Each thruster of a small ROV has a dry housing for its motor. We need that housing, 400 a year. The datum is its open mouth.

A seal carrier plugs it: a 35.9 mm spigot with two 2 mm O-rings, 12 and 16.5 mm deep, made for a 36 mm bore. Down to 7.7 mm the carrier is 37.3 across, and a 40 mm flange rests on the mouth. One M3 countersunk screw, 5 mm deep, holds it from the side away from the hull. Motor and plug reach 44 mm in; the leads need at least 12 more to turn.

A 35 mm PVC-U arm from the hull meets the housing squarely, 38 mm from the mouth, with its end hollowed to 44 mm. A 16 mm lead sleeve enters on that side at 44 mm. The carrier takes the motor's heat. Outside is sea at 1.5 MPa.

Since the carrier cools the motor, the housing can be plastic. PVC-U cements to the arm and the sleeve, and a closed cup is plain turning and boring from rod.

The outside is 44 mm, as the arm asks. With a 36 mm bore the wall is 4 mm, and 1.5 MPa gives 2 x 1.5 x 22² / (22² - 18²) = 9 MPa of hoop stress. The flat end wall is 6 mm thick and sees about 10 MPa. Both are far below yield. The bore is 58 mm deep, which leaves 14 behind the plug for the leads.

The first 8 mm are opened to 37.4 mm, then a taper leads down to the bore. The O-rings, 36.8 mm across before they are squeezed, so pass the screw hole without being cut. The hole lies outside the seals and can't leak inward.

Depth pushes the carrier in with 1.5 kN; the mouth's flat rim takes it at about 14 MPa. The closed end is rounded by 5 mm.

The part in build123d (millimetres):

```python
"""Motor pod. Its open mouth lies at z = -3 and looks toward +z, so depths from the mouth run down from there; the hull lies toward +x."""

from math import cos, radians, sin
from build123d import *

CLEAR = {2: 2.2, 2.5: 2.7, 3: 3.4, 5: 5.5}  # clearance holes
ARM_SLEEVE = (16, 14, 10)
ARM_Z = -41
SLEEVE_OFFSET = 6
SLEEVE_Z = ARM_Z - SLEEVE_OFFSET
POD_D, POD_END, POD_MOUTH = 44, -67, -3
POD_BORE, POD_ENTRY, POD_STEP, POD_FLOOR, POD_SCREW_Z, POD_SCREW_R = 36, 37.4, -11, -61, -8, 21.7
DOWN = (Align.CENTER, Align.CENTER, Align.MAX)


def polar(radius, angle):
    return radius * cos(radians(angle)), radius * sin(radians(angle))


def outline(corners, plane=Plane.XY):
    """A closed sketch through corners (u, v) or (u, v, radius)."""
    with BuildSketch(plane, mode=Mode.PRIVATE) as sketch:
        with BuildLine():
            Polyline([c[:2] for c in corners], close=True)
        make_face()
        for u, v, radius in (c for c in corners if len(c) == 3):
            fillet(sketch.vertices().sort_by_distance((u, v, 0))[0], radius)
    return sketch.sketch


def section(*corners):
    """Half section of a round piece through corners (diameter, z) or (diameter, z, radius)."""
    return outline([(c[0] / 2, *c[1:]) for c in corners], Plane.XZ)


def radial(angle, radius, z=0):
    """A place on a round piece, looking outward."""
    return Location(Plane((*polar(radius, angle), z), x_dir=(0, 0, 1), z_dir=(*polar(1, angle), 0)))


def bore(d, depth):
    """A flat-bottomed hole below each current location."""
    Cylinder(d / 2, depth, align=DOWN, mode=Mode.SUBTRACT)


def countersunk(d, head, depth):
    """Cutter for a clearance hole whose 90 degree seat takes a head that ends at z = 0."""
    with BuildPart(mode=Mode.PRIVATE) as cutter:
        revolve(section((0, 1), (head + 2, 1), (CLEAR[d], (CLEAR[d] - head) / 2), (CLEAR[d], -depth), (0, -depth)), Axis.Z)
    return cutter.part


with BuildPart() as pod:
    revolve(section((0, POD_END), (POD_D, POD_END, 5), (POD_D, POD_MOUTH, 1), (POD_ENTRY + 0.8, POD_MOUTH), (POD_ENTRY, POD_MOUTH - 0.4),
                    (POD_ENTRY, POD_STEP), (POD_BORE, POD_STEP - 2), (POD_BORE, POD_FLOOR), (0, POD_FLOOR)), Axis.Z)
    with Locations(radial(0, POD_D / 2, SLEEVE_Z)):
        bore(ARM_SLEEVE[0], 8)
    with Locations(radial(180, POD_SCREW_R, POD_SCREW_Z)):
        add(countersunk(3, 6.72, 6), mode=Mode.SUBTRACT)

result = pod.part
```
